This plate joins a steered wheel to its servo, and turns with it 45 degrees each way.

From the steering axis, x outboard: the servo's axle comes down at the origin. It has a round shoulder of 6 mm, then a cross section 4.8 mm over arms of 1.85 mm that stands 2.8 mm beyond the shoulder, with an M2 thread in its end. Three M3 standoffs hang below, at (16.5, 0) and (-23, ±9), and carry the wheel.

The tyre is 19 mm wide, centred at x 1.5, and its top is 6 mm below the plate. Screw heads of the servo's clamp are 7.4 mm above the plate's underside. A skidding wheel pushes sideways with 2.4 N, 50 mm below the plate. We make 8,000 a year.

The axle's cross section is 2.8 mm long, so the plate is 3 mm thick. The axle then ends 0.2 mm inside it, and an M2 screw with a wide head pulls the plate up against the shoulder. In 2 mm board the screw would seat on the axle and leave the plate loose.

The cross hole is laser-cut to the axle's outline, with nibs standing 0.1 mm into each flank to take out the steering's backlash.

The outline keeps at least 4 mm from each standoff's centre: 15 mm wide at the axle and outboard, widening to 26 mm for the inboard pair. A 10 mm radius softens the step.

The weakest place is across the axle, where 15 - 4.8 = 10.2 mm of MDF remains. A skid brings 2.4 x 50 = 120 N mm, or 120 / 15.3 = 8 N/mm², which the board can take.

The part in FreeCAD (millimetres):

```python
"""Fork plate. Here x = 0 is at the tyre's centre, 1.5 mm outboard of the steering axis; z = 0 is the underside."""

import FreeCAD as App
import Part
from FreeCAD import Vector

THICK = 3
M3_HOLE = 3.2
NIB, NIB_R = 0.1, 0.6  # crush ribs in MDF stand this far into each side of what is pressed in
AXLE_D = 4.8
AXLE_ARM = 1.85
POST_OUT, POST_IN, POST_Y, POST_EDGE = 15, -24.5, 9, 4
FORK_Y, FORK_WAIST, FORK_HIP = 7.5, -12.5, -20.5
SCRUB = 1.5  # the tyre stands this far outboard of its steering axis


def corners(plate, *spots):
    """The plate's upright edges at these spots."""
    mids = [Vector(x, y, THICK / 2) for x, y in spots]
    return [min(plate.Edges, key=lambda e: e.CenterOfMass.distanceToPoint(mid)) for mid in mids]


def both(*spots):
    """These spots, and their mirror images across the x axis."""
    return [(x, side * y) for x, y in spots for side in (-1, 1)]


def cross(nibs=False):
    """The section of a brick cross axle; as a hole, it has a nib on each flank."""
    d, a = AXLE_D / 2, AXLE_ARM / 2
    points = [(d, -a), (d, a), (a, a), (a, d), (-a, d), (-a, a),
              (-d, a), (-d, -a), (-a, -a), (-a, -d), (a, -d), (a, -a)]
    section = Part.Face(Part.makePolygon([Vector(x, y, 0) for x, y in points + points[:1]]))
    if nibs:
        for angle in (0, 90, 180, 270):
            turn = App.Rotation(Vector(0, 0, 1), angle)
            for x, y in both(((AXLE_D + AXLE_ARM) / 4, AXLE_ARM / 2 + NIB_R - NIB)):
                circle = Part.makeCircle(NIB_R, turn.multVec(Vector(x, y, 0)))
                section = section.cut(Part.Face(Part.Wire(circle)))
    return section


FORK_POSTS = [(POST_OUT, 0), *both((POST_IN, POST_Y))]

outer, inner, wide = POST_OUT + POST_EDGE, POST_IN - POST_EDGE, POST_Y + POST_EDGE
half = [(outer, FORK_Y), (FORK_WAIST, FORK_Y), (FORK_HIP, wide), (inner, wide)]
outline = half + [(x, -y) for x, y in reversed(half)]
face = Part.Face(Part.makePolygon([Vector(x, y, 0) for x, y in outline + outline[:1]]))
plate = face.extrude(Vector(0, 0, THICK))
plate = plate.makeFillet(POST_EDGE, corners(plate, *both((outer, FORK_Y), (inner, wide), (FORK_HIP, wide))))
plate = plate.makeFillet(10, corners(plate, *both((FORK_WAIST, FORK_Y))))

for x, y in FORK_POSTS:
    plate = plate.cut(Part.makeCylinder(M3_HOLE / 2, THICK, Vector(x, y, 0)))

hole = cross(nibs=True).extrude(Vector(0, 0, THICK))
plate = plate.cut(hole.translated(Vector(-SCRUB, 0, 0)))  # brick cross axle, pressed and screwed

result = plate
Part.show(result)
```
